Between a robot's battery and the tray that caps it, something soft must stop the pack from rattling, take up its tolerance and let it swell a little.
- Battery: top face 100 x 46 with corners of 5, centred on x = y = 0; mass 1.1 kg.
- Tray: its flat underside lies 2 mm above the battery.
- The battery's leads and their plug, 21 x 10 in section, go up through a window in the tray: 13 (x) x 26 (y), centred at (15, 4).
- The robot is sometimes put into the water upside down, so the battery's full weight then rests here.
- Dry, inside a sealed hull.
- Three a year.

A flat piece of 3 mm foam does the job. In the 2 mm gap it is squeezed by 1 mm, a third of its thickness, so it presses on the pack from the start and still gives when the pack swells.

It is 94 x 40, which is 3 inside the battery's edge all round, so that it can bulge without hanging over. Its window repeats the tray's, 13 x 26 at (15, 4), and lets the plug through. That leaves about 3,420 mm². Upside down, the battery's 10.8 N presses on it with only 3 kPa.

Outline and window are cut from sheet by laser in one pass. Three pieces a year wouldn't pay for a cutting die.

The model, in CadQuery:

```python
"""Battery pad."""

import cadquery as cq

BATTERY = (100, 46, 158)
BATTERY_R = 5
LEAD_WAY = (15, 4, 13, 26)  # window in pad and tray that the battery's plug passes: x, y, long, wide
PAD_T = 3  # foam on the battery

room = -3
x, y, long, wide = LEAD_WAY

way = (
    cq.Workplane("XY", origin=(x, y, 0))
    .rect(long, wide)
    .extrude(PAD_T)
    .edges("|Z")
    .fillet(3)
)

pad = (
    cq.Workplane("XY")
    .rect(BATTERY[0] + 2 * room, BATTERY[1] + 2 * room)
    .extrude(PAD_T)
    .edges("|Z")
    .fillet(BATTERY_R + room)
    .cut(way)
)

result = pad
```
